Between the mass filter and the detector of a gas analyser stands an earthed plate. It lets the selected ions through and closes the detector's housing.

Zero is the housing's front face; forward is toward the filter.

- An insulating sleeve, 18.4 mm outside and 14 mm inside, ends at zero and pushes forward with 10 N.
- The housing offers lands at 0 and 180°, from 9.4 to 13.4 mm off axis. Through each comes an M2 screw from behind, 11.2 mm off axis, its tip at +2 mm.
- Filter rods start at +3.5 mm and carry up to 394 V. Keep 1 mm from them.
- Ions continue to a 4.5 mm hole, 7 mm behind zero. A half-tube electrode of 4 mm bore mounts on the rear face, round the beam.
- Seven 1.6 mm leads pass 11.5 mm off axis, at 30, 60, 120, 150, 240, 300 and 330°. Clear them by 1 mm.
- A tube of 26.9 mm bore surrounds the plate.
- Vacuum, 200 °C bake; 1,000 a year.

A full disc would block the seven leads, so the plate is a round hub with two arms. The hub is 18.4 mm across: it covers the end of the sleeve and stays 1.5 mm from the leads. The arms are 4.2 mm wide and reach the two lands, ending 0.15 mm inside the surrounding tube.

The screws come from behind, so the arms themselves are tapped M2. A thickness of 2 mm gives 2 / 0.4 = 5 turns of thread, ample for the 5 N that the spring puts on each screw. The tips end flush, and the front face stays 1.5 mm from the rods.

The 3.5 mm aperture is smaller than the electrode's 4 mm bore and the 4.5 mm hole behind, so ions flying straight do not strike their edges.

The outline is laser-cut from 304L sheet, which takes the bake and can be spot-welded to the electrode. Of its features, only the two threads are cut afterwards.

The part in OpenSCAD (millimetres):

```openscad
// Exit plate.

$fn = 96;

DETECTOR_R = 11.2;
APERTURE_T = 2;
APERTURE_D = 3.5;
HUB_D = 18.4;
ARM_W = 4.2;
DETECTOR_SCREWS = [0, 180];

// Places on a circle, pointing along its axis.
module around(r, angles) {
    for (a = angles)
        rotate(a) translate([r, 0]) children();
}

module plate() {
    linear_extrude(APERTURE_T)
        difference() {
            union() {
                circle(d = HUB_D);
                hull()
                    around(DETECTOR_R, DETECTOR_SCREWS) circle(d = ARM_W);
            }
            circle(d = APERTURE_D);
            around(DETECTOR_R, DETECTOR_SCREWS) circle(1);
        }
}

plate();
```
